On top of the drone a 12 g laser head turns 60° either way. Your part stands between the head and the body's top shell: it carries the head's neck and covers its drive.

Heights are above the ground; x runs to the tail from the head's axis.

- Shell: crowned, about 70.7 mm high along the middle, with a 90 mm radius across. It has 1.9 mm holes at (−8.8, ±5.4) and (8, ±9.3), open from inside.
- Head: underside at 79.3 mm. Its neck is 6 mm in diameter and reaches down to 73.6 mm.
- Gears: two, 11 mm across, at x = 0 and 10.05, from 71 to 73.6 mm. A screw head over the second reaches 75.5 mm.

The servo gives 0.05 N·m at most. Expect bumps in a bag, sun, and 0 to 40 °C. Build rate is 60,000 a year.

The part is a hollow ABS moulding with 1.2 mm walls, drawn straight up, its lower edge cut to the shell's crown so that it sits without a gap. Its sides lean in by 24°. A smaller step on top gives the pinion's screw head its height and ends at 78 mm, under the head.

The neck runs in a plain journal, 6.3 mm in bore and 5.5 mm long, from just above the gear to 0.1 mm under the head. A collar of 8.6 mm surrounds it, and four ribs tie it to the roof. The head's 0.1 mm of float at each end lets it rock by about 0.2 / 8.6 rad, or 1.3°. That is the cost of doing without a ball bearing.

Four bosses inside take 1.7 mm thread-forming screws from below, so none shows. Three small ribs on each side and a groove round the step complete the outside.

The model, in CadQuery:

```python
"""Turret base. Heights are above the ground; the head's axis stands at x = -12, so x here is the brief's x less 12."""

import math
import cadquery as cq

DRAFT = 0.7  # degrees, on all walls along a pull
SLOPE = math.tan(math.radians(DRAFT))
THIN = 1.2  # walls
THIN_R, RIB_R = 0.6, 0.4  # inside corners between the walls of thin mouldings, and at the roots of ribs and bosses
SIDES = (-1, 1)  # left, right
PILOT = 1.35  # cored holes for thread-forming screws
LEAD_IN = 0.4
CROWN = [(-80, 60.5, 260), (-60, 66, 200), (-40, 69.2, 100), (-20, 70.7, 90), (0, 70.6, 90), (20, 69.9, 90), (40, 68.8, 90), (60, 67.1, 90), (80, 63.8, 90), (100, 56, 90)]  # x, height, cross radius
TURRET_X, TURRET_FOOT, TURRET_TOP, STEP_TOP = -12, 67.5, 75, 78
# outlines: x from, x to, half width, corner radii at either end
TURRET_BASE = (-32, 11, 15.4, 15, 8)
TURRET_STEP = (-25, 3, 10.8, 10.5, 6)
HEAD_Z = 79.3
NECK_D = 6
GEAR_Z = 71
GEAR_W = 2.6
TURRET_SCREWS = [(-20.8, s * 5.4) for s in SIDES] + [(-4, s * 9.3) for s in SIDES]
TURRET_LEAN, STEP_LEAN = 24, 28


def rim(outline, z=0.0, by=0.0):
    """The rounded outline at height z, moved inward by `by`."""
    x0, x1, y, r0, r1 = outline
    x0, x1, y, r0, r1 = x0 + by, x1 - by, y - by, r0 - by, r1 - by
    return (
        cq.Workplane("XY", origin=(0, 0, z))
        .moveTo(x0 + r0, -y)
        .lineTo(x1 - r1, -y)
        .tangentArcPoint((r1, r1))
        .lineTo(x1, y - r1)
        .tangentArcPoint((-r1, r1))
        .lineTo(x0 + r0, y)
        .tangentArcPoint((-r0, -r0))
        .lineTo(x0, -y + r0)
        .tangentArcPoint((r0, -r0))
        .close()
    )


def prism(outline, z0, z1, draft=DRAFT, by=0.0):
    """The outline at z0, drawn to z1; its walls lean in by the draft."""
    lean_in = abs(z1 - z0) * math.tan(math.radians(draft))
    wires = [rim(outline, z0, by).val(), rim(outline, z1, by + lean_in).val()]
    return cq.Workplane(obj=cq.Solid.makeLoft(wires, True))


def post(d, z0, z1, draft=DRAFT, at=(0, 0)):
    """A boss or a cored hole, d across at z0, that narrows toward z1."""
    h = abs(z1 - z0)
    end = d / 2 - h * math.tan(math.radians(draft))
    return cq.Workplane(obj=cq.Solid.makeCone(d / 2, end, h, cq.Vector(*at, z0), cq.Vector(0, 0, z1 - z0)))


def crown():
    """All that lies under the curved top of the body."""
    sections = []
    for x, top, r in CROWN:
        edge = top - r + math.sqrt(r * r - 46 ** 2)
        section = (
            cq.Workplane("YZ", origin=(x, 0, 0))
            .moveTo(-46, edge)
            .threePointArc((0, top), (46, edge))
            .lineTo(46, 20)
            .lineTo(-46, 20)
            .close()
        )
        sections.append(section.val())
    return cq.Workplane(obj=cq.Solid.makeLoft(sections))


def turret_form(by=0.0):
    foot = prism(TURRET_BASE, TURRET_FOOT, TURRET_TOP - by, TURRET_LEAN, by * 1.1)
    return foot.union(prism(TURRET_STEP, TURRET_TOP - by, STEP_TOP - by, STEP_LEAN, by * 0.7))


def ledge_edges(form):
    """The outer edges of the ledge round the step."""
    ledge = form.faces().filter(lambda face: len(face.innerWires()) > 0).val()
    return form.newObject(ledge.outerWire().Edges())


def turret_room():
    """The hollow of the base round the head's journal and its four ribs, rounded under the ledge and the roof."""
    core = post(NECK_D + 2.6, STEP_TOP - 0.5, GEAR_Z + GEAR_W + 0.1, at=axis)
    start, end = NECK_D / 2 + 0.6, 20
    depth = STEP_TOP - 1 - (GEAR_Z + GEAR_W + 0.4)
    rib = (
        cq.Workplane("XY", origin=(TURRET_X + (start + end) / 2, 0, STEP_TOP - 1))
        .rect(end - start, 1.1)
        .workplane(offset=-depth)
        .rect(end - start - 2 * depth * SLOPE, 1.1 - 2 * depth * SLOPE)
        .loft(ruled=True)
    )
    for k in range(4):
        core = core.union(rib.rotate((TURRET_X, 0, 0), (TURRET_X, 0, 1), 45 + 90 * k))
    room = ledge_edges(turret_form(THIN)).fillet(THIN_R).cut(core)
    return room.faces(">Z").edges().fillet(RIB_R)


axis, lean = (TURRET_X, 0), math.tan(math.radians(TURRET_LEAN))

base = ledge_edges(turret_form()).fillet(0.5)
base = base.faces(">Z").edges().fillet(0.5)

for z in (70.7, 72.4, 74.1):  # grip ribs
    y = TURRET_BASE[2] - (z - 1 - TURRET_FOOT) * lean
    base = base.union(prism((-17.4, -9.6, y - 0.05, 1, 1), z - 1.3, z, 1))

# seam round the step
seam = rim(TURRET_STEP, TURRET_TOP - 0.3, -0.55).extrude(1.3)
seam = seam.cut(rim(TURRET_STEP, TURRET_TOP - 1, -0.05).extrude(3))
base = base.cut(seam).cut(turret_room())

# the journal's collar, and the screw bosses
base = base.union(post(NECK_D + 2.6, STEP_TOP - 0.5, HEAD_Z - 0.1, at=axis))
inside = turret_form(THIN / 2)
for at in TURRET_SCREWS:
    base = base.union(post(3.5, 68, 80, -DRAFT, at).intersect(inside))

# the journal's hole, with a lead-in at the mouth
mouth, seat_r = HEAD_Z - 0.1, (NECK_D + 0.3) / 2
seat = (
    cq.Workplane("XZ", origin=(TURRET_X, 0, 0))
    .polyline([(0, mouth), (seat_r + LEAD_IN, mouth), (seat_r, mouth - LEAD_IN), (seat_r, 70), (0, 70)])
    .close()
    .revolve(360, (0, 0, 0), (0, 1, 0))
)
base = base.cut(seat)

# pilots, drafted about their nominal size
for at in TURRET_SCREWS:
    base = base.cut(post(PILOT + (74.4 - 69) * SLOPE, 69, 74.4, at=at))

result = base.cut(crown())
```
